A marking station's cabinet needs members that tie its front to its back; 240 are used a year. Each fits between two 40 mm square slotted members whose facing sides are 580 mm apart, and its ends must lie flush with their 40 mm width. The neighbours have slots 8.2 mm wide behind 4.5 mm lips, with 7 mm holes opposite for a key. Floors, panels and caster plates fix to any of its four sides, at places that may still shift. The worst-loaded one carries 135 N from a chiller at mid-span. If the station is about to tip, a caster plate also pulls it down with 1.1 kN, 70 mm from one end, and 0.8 kN, 45 mm from the same end. The air is clean and dry.

Fixings on all four sides, at places not yet final, ask for a slot along every face. Stock 40 mm profile in 6063-T6 has that, so the rail is only sawn to 580 mm and tapped. A square tube would need a drilled and threaded hole for each fitting.

The core is threaded M8 at both ends, 24 mm deep. A screw there can hook its head behind the neighbour's lips and be tightened through the key hole, without a bracket.

Strength is ample. Under the caster plate's two pulls the near end carries 1.7 kN, so the moment at 70 mm is 1,700 x 70 - 800 x 25 = 99 N·m. Counting only the lips, about 50 mm² in each corner and 18 mm from the middle, the section has some 65,000 mm⁴, so the stress is about 30 MPa. The chiller's 135 N adds about 6 MPa. The rail needs no cross holes, because nothing is screwed end-on into it from behind.

The model, in build123d:

```python
"""Side rail."""

from build123d import *

UP = (0, 0, 1)
DOWN = (0, 0, -1)
RIGHT = (1, 0, 0)
BACK = (0, 1, 0)
CORE = {3: 2.5, 4: 3.3, 5: 4.2, 6: 5, 8: 6.8}
PROFILE, SLOT, LIP, SLOT_DEEP = 40, 8.2, 4.5, 12.2
TRACK, TRACK_LIP, TRACK_DEEP = 30, 2.1, 9
ACCESS, END_TAP = 7, 24  # key hole for the end screws and their thread
DEPTH = 660
HALF = PROFILE / 2
SIDE_L = DEPTH - 2 * PROFILE


def at(origin, z=UP, x=None):
    """A place whose z axis points along z."""
    return Location(Plane(origin=origin, x_dir=x, z_dir=z))


def bore(d, depth, points=((0, 0, 0),), out=UP):
    """Holes that start at the points, on a face that looks along out."""
    with Locations(*[at(p, out) for p in points]):
        Cylinder(d / 2, depth, align=(Align.CENTER, Align.CENTER, Align.MAX), mode=Mode.SUBTRACT)


def profile_section(size=PROFILE):
    lip, deep, room, web, void = {PROFILE: (LIP, SLOT_DEEP, 10, 1.4, 7), TRACK: (TRACK_LIP, TRACK_DEEP, 8.3, 1.4, 3.7)}[size]
    face, floor = size / 2, size / 2 - deep
    half = [(floor, floor - web), (room + web, room), (face - lip, room), (face - lip, SLOT / 2), (face + 1, SLOT / 2)]
    with BuildSketch() as section:
        RectangleRounded(size, size, size / 16)
        with PolarLocations(0, 4):
            Polygon(*[(x, -y) for x, y in half], *half[::-1], align=None, mode=Mode.SUBTRACT)
        with GridLocations(size - 3 - void, size - 3 - void, 2, 2):
            RectangleRounded(void, void, 1, mode=Mode.SUBTRACT)
        Circle(CORE[8] / 2, mode=Mode.SUBTRACT)
    return section.sketch


length = SIDE_L
across_x = ()
across_y = ()
ends = (0, 1)

with BuildPart() as bar:
    extrude(profile_section(), amount=length)
    for end in ends:
        bore(8, END_TAP, [(0, 0, end * length)], UP if end else DOWN)
    for z in across_x:
        bore(ACCESS, PROFILE, [(HALF, 0, z)], RIGHT)
    for z in across_y:
        bore(ACCESS, PROFILE, [(0, HALF, z)], BACK)

result = bar.part
```
